A suction pad has a spare vacuum port in the side of its aluminium foot. This plug closes it until a user wants a gauge there. Distances are from the port's face.

- Port: M5 x 0.8 through a wall 6.0 thick. Another part stands right behind the wall, so nothing may pass it.
- Face: a flat 9.6 wide; its top edge is 4.2 from the port's centre.
- Seal: bonded ring, 8 outside and 0.5 thick, with a rubber lip of 4.4 bore that must stay on the plug when it is taken out.
- Outside: no more than 5 mm may stand out.
- Tightening: 0.8 N m, with a hand key.
- Vacuum to -70 kPa.
- Quantity: 1,500 a year.

Brass C360 turns cleanly at this size and does not seize in an aluminium thread when the port is opened again. It is nickel plated.

The head is 9 across, so it covers the 8 mm seal and stays within the flat's 9.6 width. It overhangs the top edge by 0.3, but the seal does not. It is 1.2 high with a rounded edge, and with the seal it stands out 1.7 mm. The shank is 6.3 long. The seal takes up 0.5 of that, so the tip ends 5.8 mm into the wall, 0.2 short of its far side.

Under the head a relief of 3.9 x 1.3 holds the seal's lip. The lip's 4.4 bore cannot slip back over the 5 mm thread by itself.

A 2.5 mm hexagon socket keeps the head low. It is drilled first and then broached 1.7 deep. It reaches only 0.5 mm into the relief, where its corners leave 0.5 mm of wall. That is enough for 0.8 N m, but not for a long key.

CAD program (FreeCAD, mm):

```python
"""Side plug. Its head bears on z = 0."""

import math

import FreeCAD as App
import Part
from FreeCAD import Vector

PLUG_HEAD_D, PLUG_HEAD_H, PLUG_HEAD_R = 9, 1.2, 0.7
PLUG_D = 5
PLUG_L = 6.3
PLUG_RELIEF_D = 3.9
PLUG_RELIEF_W = 1.3
PLUG_KEY, PLUG_KEY_DEPTH, PLUG_DRILL, PLUG_DRILL_DEPTH = 2.5, 1.7, 2.55, 2.2
DOWN = Vector(0, 0, -1)


def hexagon(flats, z):
    r = flats / 2 / math.cos(math.pi / 6)
    points = [Vector(r * math.cos(i * math.pi / 3), r * math.sin(i * math.pi / 3), z) for i in range(6)]
    return Part.Face(Part.makePolygon(points + points[:1]))


def rims(part, d, z):
    """The round edges of that diameter at that height."""
    return [
        e for e in part.Edges
        if isinstance(e.Curve, Part.Circle)
        and abs(2 * e.Curve.Radius - d) < 1e-3
        and abs(e.Curve.Center.z - z) < 1e-3
    ]


head = Part.makeCylinder(PLUG_HEAD_D / 2, PLUG_HEAD_H)
head = head.makeFillet(PLUG_HEAD_R, rims(head, PLUG_HEAD_D, PLUG_HEAD_H))

shank = Part.makeCylinder(PLUG_D / 2, PLUG_L - PLUG_RELIEF_W, Vector(0, 0, -PLUG_L))
shank = shank.makeChamfer((PLUG_D - PLUG_RELIEF_D) / 2, rims(shank, PLUG_D, -PLUG_L))

relief = Part.makeCylinder(PLUG_RELIEF_D / 2, PLUG_RELIEF_W, Vector(0, 0, -PLUG_RELIEF_W))
plug = head.fuse([relief, shank]).removeSplitter()

plug = plug.cut(Part.makeCylinder(PLUG_DRILL / 2, PLUG_DRILL_DEPTH, Vector(0, 0, PLUG_HEAD_H), DOWN))
plug = plug.cut(hexagon(PLUG_KEY, PLUG_HEAD_H).extrude(DOWN * PLUG_KEY_DEPTH))

result = plug
Part.show(result)
```
